Every one of the 20,000 small outrunner motors we build a year needs a fixed part that joins stator and bearings to the aircraft. All heights are from its mounting face: four M2 screws on a 9 mm circle enter through that face by 2.0 mm; the stator, 3.4 mm high with a 5.24 mm bore, starts at 4.3 mm, its windings reaching down to 3.3 mm; two 1.5 × 4 × 2 mm ball bearings carry the shaft, whose flange meets the outer one at 8.0 mm, while its washer meets the inner one at 0.1 mm. The motor gives up to 13.9 mN m and 1.9 N of thrust toward the mounting face at 50,000 rpm, and air must reach the windings past this part.

Two bearings have to line up at 50,000 rpm, so the part is turned and both seats are cut in one chucking, the one at the mounting face with a tool that reaches through the bore. The lobes are milled and tapped after that.

The tube is 5.2 mm outside with 4.02 mm seats for bonded bearings, which leaves a 0.59 mm wall. A 3.2 mm bore between the seats gives each bearing a step to stop on, and their centres are 5.9 mm apart. A 6.2 mm shoulder sets the stator at 4.3 mm. Bonded to the tube, the stator puts only about 0.1 MPa of shear on the glue at full torque.

The flange is 2.1 mm thick, so the screws end just inside it and stay 1.3 mm off the windings. With so little thread I choose 7075. Four lobes, 3.3 mm wide, carry the screws, and the space between them is left open for air.

The part in build123d (millimetres):

```python
"""Motor base. A four-lobed flange and the tube that carries stator and bearings."""

from build123d import *

LOW = (Align.CENTER, Align.CENTER, Align.MIN)
MOTOR_PCD, FLANGE_T, LOBE_D, FLANGE_HUB = 9, 2.1, 3.3, 7.4  # four M2 on a 9 mm circle
SHOULDER_D, TUBE_D, TUBE_END, STEP_D = 6.2, 5.2, 8, 3.2
BEARING_D = 4
BEARING_B = 2
BEARING_AT = (0.1, TUBE_END - BEARING_B)
BEARING_SEAT = BEARING_D + 0.02
STATOR_AT = 4.3


def flange_plan():
    with BuildSketch() as plan:
        Circle(FLANGE_HUB / 2)
        for turn in (0, 90):
            SlotCenterToCenter(MOTOR_PCD, LOBE_D, rotation=turn)
        fillet([v for v in plan.vertices() if abs(Vector(v).length - FLANGE_HUB / 2) < 0.01 and min(abs(v.X), abs(v.Y)) > 0.1], 1.05)
    return plan.sketch


with BuildPart() as base:
    extrude(flange_plan(), amount=FLANGE_T)
    Cylinder(SHOULDER_D / 2, STATOR_AT, align=LOW)
    Cylinder(TUBE_D / 2, TUBE_END, align=LOW)
    chamfer(base.edges().group_by(Axis.Z)[-1], 0.15)
    Hole(STEP_D / 2)
    Cylinder(BEARING_SEAT / 2, BEARING_AT[0] + BEARING_B, align=LOW, mode=Mode.SUBTRACT)
    with Locations((0, 0, BEARING_AT[1])):
        Cylinder(BEARING_SEAT / 2, BEARING_B, align=LOW, mode=Mode.SUBTRACT)
    chamfer([e for e in base.edges().filter_by(GeomType.CIRCLE) if abs(e.radius - BEARING_SEAT / 2) < 0.001 and not 0.01 < e.center().Z < TUBE_END - 0.01], 0.15)
    with PolarLocations(MOTOR_PCD / 2, 4):
        Hole(1)

result = base.part
```
